Where its lead leaves the case, a servo needs a piece that seals the opening against water jets and keeps the wires from being bent sharply or pulled. The opening is a notch 6 mm wide and 3.5 high in a 1.55 mm aluminium wall, closed at its foot by a flat cover, where the case's silicone gasket, a 0.75 mm cord in a groove 0.55 deep, crosses under the opening and stands 0.2 mm proud; the lead is a flat ribbon of three 1.3 mm wires at 1.3 mm pitch, its axis 2 mm above that foot. There is 2 mm of room inside the wall; outside, anything that cannot fold may stand only 1 mm proud, because the case is tilted into a tight frame. Yearly need: 200,000.

Rubber can seal against the notch and the wires at once, so this is one NBR moulding shaped like a spool. Its neck is 6.5 × 3.75 mm before fitting, which the notch and the cover squeeze to 6 × 3.5. Where the gasket crosses, neck and cord are together 4.5 mm high in 4.05 mm of room, so they share 0.45 mm of squeeze and press on each other. Flanges of 7.6 × 4.1 mm on both sides of the wall stop it from being pulled through. The outer one is 0.8 mm thick and stays inside the 1 mm limit.

The wires pass through three joined 1.1 mm lobes, 0.2 tight on each wire, with a 0.5 mm slit for the ribbon's webs.

Outside, a nose 4.7 mm long spreads the bend. It starts at 6 × 3.2 mm and tapers by 5° a side, so it is softest at its tip and can fold flat as the case goes into the frame. A core blade forms the wire passage in the mould.

The model, in CadQuery:

```python
"""Strain relief. Its origin lies on the lead's axis, in the band's outer face; the lead leaves toward -x."""

import cadquery as cq

BAND_Z0 = 8
BLEND_R = 0.2
BAND_WALL = 1.55
NOTCH_WIDTH, NOTCH_H = 6, 3.5  # for the strain relief
WIRE_D = 1.3
LEAD_Z = 10
RELIEF_W, RELIEF_HEIGHT, RELIEF_FLANGE = 7.6, 4.1, 0.8
NOSE_L, NOSE_W, NOSE_H, NOSE_R, NOSE_TAPER = 4.7, 6, 3.2, 1, 5  # slim, so that it folds flat as the case is tilted into its frame
RELIEF_INNER, RELIEF_SQUEEZE, WIRE_SQUEEZE, WIRE_WEB = 0.9, 0.25, 0.2, 0.5


def lead_passage(length):
    """Three lobes that close on the ribbon's wires, joined by a slit for its webs."""
    slit = cq.Workplane("YZ").rect(2 * WIRE_D, WIRE_WEB).extrude(length, both=True)
    return (
        cq.Workplane("YZ")
        .rarray(WIRE_D, 1, 3, 1)
        .circle((WIRE_D - WIRE_SQUEEZE) / 2)
        .extrude(length, both=True)
        .union(slit)
    )


def flange(x0, thickness):
    return (
        cq.Workplane("YZ", origin=(x0, 0, foot + RELIEF_HEIGHT / 2))
        .rect(RELIEF_W, RELIEF_HEIGHT)
        .extrude(thickness)
        .edges("|X")
        .fillet(0.5)
    )


foot = BAND_Z0 - LEAD_Z
neck_h = NOTCH_H + RELIEF_SQUEEZE
neck = (
    cq.Workplane("YZ", origin=(0, 0, foot + neck_h / 2))
    .rect(NOTCH_WIDTH + 2 * RELIEF_SQUEEZE, neck_h)
    .extrude(BAND_WALL)
)
nose = (
    cq.Workplane("ZY", origin=(-RELIEF_FLANGE, 0, 0))
    .placeSketch(cq.Sketch().rect(NOSE_H, NOSE_W).vertices().fillet(NOSE_R))
    .extrude(NOSE_L, taper=NOSE_TAPER)
    .faces("<X")
    .edges()
    .fillet(BLEND_R)
)

result = (
    flange(-RELIEF_FLANGE, RELIEF_FLANGE)
    .union(neck)
    .union(flange(BAND_WALL, RELIEF_INNER))
    .union(nose)
    .cut(lead_passage(RELIEF_FLANGE + NOSE_L))
)
```
